Design the insulator that keeps a 400 V terminal stem off the underside of a transformer's cover. The stem is 48 mm in diameter and carries 2887 A.

Heights are below the cover's underside, distances from the stem's axis:
- The cover has a 90 mm hole. A pressboard ring, 87 to 108 in diameter and 2 thick, lies between it and your part.
- The upper insulator's spigot, 86 in diameter, comes down through the hole to 12 mm.
- A copper collar on the stem, 80 in diameter, has its top at 39 mm. It pulls your part upward through another 2 mm ring, 75 in diameter.
- A tap changer bar passes at 65.

The load is steady compression from the stem, plus 210 N of oil thrust at the pressure test. The part sits in mineral oil at up to 100 °C. Four per transformer, 800 a year.

This part is squeezed, and it sits in hot oil beside a live stem. Porcelain is strong in compression and doesn't soften. The squeeze isn't straight, though: it enters the foot within 75 mm diameter and leaves at the cover beyond 90, some 17 mm further from the axis. That bends the ring and puts about 1.1 MPa of tension in the socket's rim for each kN of the stem's pull. Squeezing the upper insulator's rubber gasket takes roughly 10 kN, so 11 MPa, against some 30 that porcelain bears in tension. It is turned leather-hard, then glazed and fired.

**Height.** The 39 mm between cover and collar, less two pressboard rings, leaves 35.

**Socket.** The top is hollowed 89 mm wide and 15 deep, so the upper insulator's spigot reaches 10 mm into it. Except through the spigot's slot for the stem's key pin, stem and cover then have no straight oil path between them: it must run outward under the spigot and up round it. There is 1.5 mm of play at the side and 5 below, so the two porcelains never touch end to end and crack.

**Outside.** At 110 mm it bears on a 9 mm wide band round the cover's hole, and stays 10 mm clear of the tap changer bar.

**Foot.** The bore is 52 mm, loose on the stem. A 10 mm bevel leaves a flat 90 mm wide, enough for the 75 mm ring.

CAD program (CadQuery, mm):

```python
"""LV lower porcelain. Z points up from its foot, which lies 37 mm below the cover's underside."""

import cadquery as cq

LV_FOOT_D = 106
LV_SPIGOT_D = 86
LV_BORE = 52
LV_UNDER_H = 35


r, socket = LV_FOOT_D / 2 + 2, LV_SPIGOT_D / 2 + 1.5

result = (
    cq.Workplane("XZ")
    .polyline([
        (LV_BORE / 2, 0),
        (r - 10, 0),
        (r, 10),
        (r, LV_UNDER_H - 1),
        (r - 1, LV_UNDER_H),
        (socket, LV_UNDER_H),
        (socket, 20),
        (LV_BORE / 2, 20),
    ])
    .close()
    .revolve(360, (0, 0, 0), (0, 1, 0))
)
```
